This case holds the gears of a robot vacuum's right drive wheel and is also its swing arm. Positions are (ahead, up) from the axle; depths run outward from a plane 124.5 mm off the robot's centre.

- Axle: 8 × 16 × 5 bearing, depth −4.5 to 0.5.
- Gears: tip radius 16.6, at (0, 0), (20.3, 0) and (40.6, 0), their teeth from depths 2.7, 2.5 and 7; the last two on 2 mm pins.
- Motor: 24.4 diameter at (49.2, 18.4), face at depth 8, two M3 screws 17 apart.
- Cover: at depth 16.5.
- Pivot: 4 mm pin at (68, −13), lugs at depths −20.2 and 3.2.
- Spring: pulls 12 N at (38, 33.5), depth 9.5.
- Tyre: 70 diameter, depth −19.5 to −1.5; its grit must not reach the pivot.
- Swing: 21° down, stopped by a floor 22.5 below the raised axle, there pressing a switch at (49, −15), depth −12.5.
- Upper stop: the wheel housing's edge, on the case's top 19.6 above the axle, depth 1 to 3.
- Wheel load 16 N, torque 0.5 N·m.
- 60,000 a year.

Making case and arm one piece keeps pivot, gears and axle in line without adjustment. ABS moulds this shape accurately, and its walls of about 2 mm follow the gears with 0.7 to 1 mm of clearance.

The pivot sleeve runs from depth −20 to 3. The tyre's middle, at −10.5, lies between its ends, but the upper stop and the spring act 11.5 and 20 mm further out, so the arm cocks by the bore's play: 0.28 mm at the ends over 23 mm, or 0.7° at most. Tyre, gears and guard lean together, so the clearances between them hold.

The motor enters a pocket from the wheel's side, and the gear room's floor steps up over it, leaving 2.5 mm under the screws. The bearing's bore is 15.96 mm and the pins' holes 1.97 mm, both for a press fit.

The spring hooks on a 4 mm peg. Even without help from the cover, 12 N × 7.5 mm bends its root with only 14 MPa.

A curved guard, 1.8 mm clear of the tyre and 21 mm deep, covers the tread's full width and shields the pivot. Beside the sleeve, a toe lands on the floor at 21° and a finger presses the switch.

The model, in build123d:

```python
"""Right gearcase. Drawn as the left one, from the axle: x to the rear, y up, z outward as the depth. The last step mirrors it, so the result's depths run toward -z."""

from math import atan2, cos, degrees, hypot, radians, sin, tan
from build123d import *

WALL = 2.5
THIN = 2.0
DRAFT = 1.0
DEEP = 0.55
FILLET = 1.0
ROOT = 0.5
SMALL_PILOT = 1.75
FLOOR_Z = 10.0
FLOOR_TOP = FLOOR_Z + WALL
MODULE = 0.7
PINION_TEETH = 12
WHEEL_TEETH = 46
STAGE = MODULE * (PINION_TEETH + WHEEL_TEETH) / 2
MOTOR_D = 24.4
MOTOR_HOLES = 17.0
MOTOR_EDGE = 0.8
WHEEL_D = 70.0
AXLE_Z = WHEEL_D / 2
CASE_DEPTH = 16.5
CASE_R = 19.6
LOBE_R = 14.8
GEAR_2, GEAR_1, MOTOR_ANGLE = (-STAGE, 0), (-2 * STAGE, 0), 115.0
MOTOR_AT = (GEAR_1[0] + STAGE * cos(radians(MOTOR_ANGLE)), STAGE * sin(radians(MOTOR_ANGLE)))
GEAR_2_DEPTH = 2.5
GEAR_1_DEPTH = 7.0
MOTOR_DEPTH = 8.0
BEARING_DEPTH = -4.5
CASE_SCREWS, CASE_LUG_ROOTS = [(-22, 21.2), (19, 9.5), (-60.2, -7.2)], [(-22, 0), (0, 0), GEAR_1]
GEAR_PINS = [(GEAR_1, 1.4), (GEAR_2, 0.0)]
PIVOT, SLEEVE, WHEEL_DROP = (-68.0, -13.0), (-20.0, 3.0), 21.0
SPRING_PEG = (-38.0, 33.5)
MUDGUARD_R, MUDGUARD_ARC, MUDGUARD_DEPTH = (36.8, 38.6), (133.0, 212.0), -21.0
DROP_SWITCH = (112.0, -49.0)
CUT = Mode.SUBTRACT
ALONG = {"z": Plane.XY, "x": Plane.YZ, "y": Plane.XZ}  # sketches read (x, y), (y, z) and (x, z)


def lean(height, angle=DEEP):
    return height * tan(radians(angle))


def polar(r, angle, about=(0, 0)):
    return (about[0] + r * cos(radians(angle)), about[1] + r * sin(radians(angle)))


def circles(d, *places):
    with BuildSketch() as s:
        with Locations(*(places or [(0, 0)])):
            Circle(d / 2)
    return s.sketch


def rects(w, h, *places, r=0.0, angle=0.0):
    with BuildSketch() as s:
        with Locations(*(places or [(0, 0)])):
            RectangleRounded(w, h, r, rotation=angle) if r else Rectangle(w, h, rotation=angle)
    return s.sketch


def slot(a, b, d):
    with BuildSketch() as s:
        with Locations(((a[0] + b[0]) / 2, (a[1] + b[1]) / 2)):
            SlotCenterToCenter(hypot(b[0] - a[0], b[1] - a[1]), d, rotation=degrees(atan2(b[1] - a[1], b[0] - a[0])))
    return s.sketch


def outline(*points):
    """A closed outline. A point of four numbers is an arc through the first two to the last two."""
    with BuildSketch() as s:
        with BuildLine():
            last = points[0]
            for p in (*points[1:], points[0]):
                if len(p) == 4:
                    ThreePointArc(last, p[:2], p[2:])
                elif hypot(p[0] - last[0], p[1] - last[1]) > 1e-6:
                    Line(last, p)
                last = p[-2:]
        make_face()
    return s.sketch


def merged(*sketches):
    with BuildSketch() as s:
        for sketch in sketches:
            add(sketch)
    return s.sketch


def prism(sketch, a, b, draft=0.0, axis="z"):
    """The sketch, lying at a on the axis, extruded to b; it narrows toward b by the draft."""
    start, end = (-a, -b) if axis == "y" else (a, b)
    solids = []
    for face in sketch.faces():
        with BuildPart() as p:
            extrude(face if face.normal_at().Z > 0 else -face, amount=abs(b - a), taper=draft)
        solids.append(ALONG[axis].offset(start) * (p.part if end > start else p.part.mirror(Plane.XY)))
    return Part([solid for part in solids for solid in part.solids()])


def lathed(profile, start=0.0, arc=360.0, at=(0, 0)):
    """The profile (radius, height) revolved about z."""
    with BuildPart() as p:
        revolve(Plane.XZ * profile, Axis.Z, arc)
    return p.part.moved(Location((*at, 0), start))


def pad(sketch, a, b, draft=DRAFT, axis="z"):
    add(prism(sketch, a, b, draft, axis))


def pocket(sketch, a, b, draft=DRAFT, axis="z"):
    add(prism(sketch, a, b, draft, axis), mode=CUT)


def level(shape, z):
    """The edges that lie at a height."""
    return shape.edges().filter_by(lambda e: all(abs((e @ t).Z - z) < 0.001 for t in (0, 0.5, 1)))


def inside_corners(part, where=lambda e: True):
    """The edges at which two faces meet in a notch."""
    sides = {}
    for face in part.faces():
        for edge in face.edges().filter_by(where):
            sides.setdefault(edge, []).append(face.normal_at(edge @ 0.5))
    return [e for e, n in sides.items() if n[0].dot(n[-1]) < 0.95 and part.is_inside(e @ 0.5 + (n[0] - n[-1]) * 0.05)]


def blunt(solid, mouth, r):
    """The solid with all its edges rounded, but for those at one end."""
    with BuildPart() as p:
        add(solid)
        fillet(p.edges() - level(p.part, mouth), r)
    return p.part


def room(sketch, a, b, r=FILLET, draft=DRAFT):
    """A pocket whose walls and floor meet in a radius."""
    add(blunt(prism(sketch, a, b, draft), a, r), mode=CUT)


def flared(solid, foot, r):
    """A wall, rib or post with a radius toward the face that it stands on."""
    ground = prism(rects(1000, 1000), foot, foot + (1 if solid.center().Z < foot else -1))
    with BuildPart() as p:
        add([solid, ground])
        fillet(inside_corners(p.part, lambda e: abs(e.center().Z - foot) < 0.001), r)
        add(ground, mode=CUT)
    return p.part


def rib(sketch, a, b, r=ROOT, draft=DRAFT):
    add(flared(prism(sketch, a, b, draft), a, r))


def holes(d, places, a, b, axis="z"):
    pocket(circles(d, *places), a, b, 0, axis)


def pilots(d, places, mouth, end, axis="z"):
    """Holes for thread-forming screws, drafted from the mouth."""
    pocket(circles(d, *places), mouth, end, 0.7, axis)


PIVOT_AT = (PIVOT[0], AXLE_Z + PIVOT[1])


def case_plan(inset):
    return slot((0, 0), GEAR_1, 2 * (CASE_R - inset)) + slot(GEAR_1, MOTOR_AT, 2 * (LOBE_R - inset))


def lugs(screws, roots):
    return merged(*[slot(screw, root, 5.4) for screw, root in zip(screws, roots)])


def motor_screws(at, angle):
    return [polar(MOTOR_HOLES / 2, angle + a, at) for a in (90, 270)]


def dropped(reach, height):
    """The point on the arm that comes to that reach behind the pivot and that height above the ground, which is 35 below the raised axle, when the wheel has dropped."""
    x, y = reach, height - PIVOT_AT[1]
    return polar(hypot(x, y), degrees(atan2(y, x)) + WHEEL_DROP, PIVOT)


def spring_ear():
    return slot(SPRING_PEG, (MOTOR_AT[0] + 6, MOTOR_AT[1] + 3), 8)


def make_left_gearcase():
    toe, finger = dropped(8, FLOOR_TOP), dropped(DROP_SWITCH[1] - PIVOT[0], FLOOR_TOP + 6.25)
    with BuildPart() as p:
        pad(case_plan(0) + lugs(CASE_SCREWS, CASE_LUG_ROOTS), 0, CASE_DEPTH)
        # the gear room, whose floor steps up over the motor's pocket
        step = flared(prism(circles(2 * LOBE_R - 0.6, MOTOR_AT), THIN, CASE_DEPTH, DRAFT), THIN, FILLET)
        add(blunt(prism(case_plan(THIN), CASE_DEPTH, THIN, DRAFT), CASE_DEPTH, FILLET) - step, mode=CUT)
        room(case_plan(THIN), CASE_DEPTH, MOTOR_DEPTH + WALL)
        pad(merged(slot(PIVOT, GEAR_1, 10), slot(PIVOT, (-52, 4), 10), spring_ear()), 0, THIN, 0)
        # gear posts, spring peg and bearing seat
        rib(circles(5.5, GEAR_1), THIN, GEAR_1_DEPTH - 0.2)
        pad(circles(5.5, GEAR_2), THIN, GEAR_2_DEPTH - 0.2)
        rib(circles(4, SPRING_PEG), THIN, CASE_DEPTH + THIN)
        pad(circles(5.5, GEAR_2), 0, -1.4)
        rib(circles(20.4), 0, BEARING_DEPTH - 1.5, FILLET)
        # a mudguard shuts the well in front of the tyre
        (r0, r1), slope = MUDGUARD_R, lean(-MUDGUARD_DEPTH)
        guard = lathed(outline((r0, 0), (r1, 0), (r1 - slope, MUDGUARD_DEPTH), (r0 + slope, MUDGUARD_DEPTH)))
        root = flared(guard, 0, ROOT) & prism(case_plan(0.5), 0, -1)
        add((guard + root) & prism(outline((0, 0), *[polar(2 * r1, a) for a in MUDGUARD_ARC]), 0, MUDGUARD_DEPTH, DEEP))
        # pivot sleeve, with a toe that stops the drop and a finger for the switch
        pad(circles(9, PIVOT), 0, SLEEVE[0])
        pad(circles(8, PIVOT), THIN, SLEEVE[1], 0)
        pad(outline((PIVOT[0] + 0.5, PIVOT[1] - 4.1), toe, (toe[0] + 1.4, toe[1] + 2.6), (PIVOT[0] + 3.4, PIVOT[1] - 0.6)), 0, -15, DEEP)
        pad(outline((PIVOT[0] + 3, PIVOT[1] + 0.6), finger, (finger[0] - 0.6, finger[1] + 2.4), (PIVOT[0] + 2.4, PIVOT[1] + 2.9)), 0, -15)
        room(circles(MOTOR_D + 0.8, MOTOR_AT), 0, MOTOR_DEPTH, MOTOR_EDGE)
        holes(15.96, [(0, 0)], THIN, BEARING_DEPTH)
        pocket(circles(16.6), THIN, BEARING_DEPTH + 2.9, 4.5)  # lead-in
        pocket(circles(13) + circles(6.6, MOTOR_AT) + circles(3.2, *motor_screws(MOTOR_AT, MOTOR_ANGLE)), SLEEVE[0], CASE_DEPTH, 0)
        for at, depth in GEAR_PINS:
            holes(1.97, [at], CASE_DEPTH, depth)
        for end in SLEEVE:
            pocket(circles(4.28, PIVOT), end, sum(SLEEVE) / 2, DEEP)
        pilots(SMALL_PILOT, CASE_SCREWS, CASE_DEPTH, CASE_DEPTH - 9)
        pocket(circles(2.6, *CASE_SCREWS), 0, CASE_DEPTH - 9)
    return p.part


part = make_left_gearcase()
plane = Plane.XY

with BuildPart() as p:
    add(part)
    mirror(about=plane, mode=Mode.REPLACE)

result = p.part
```
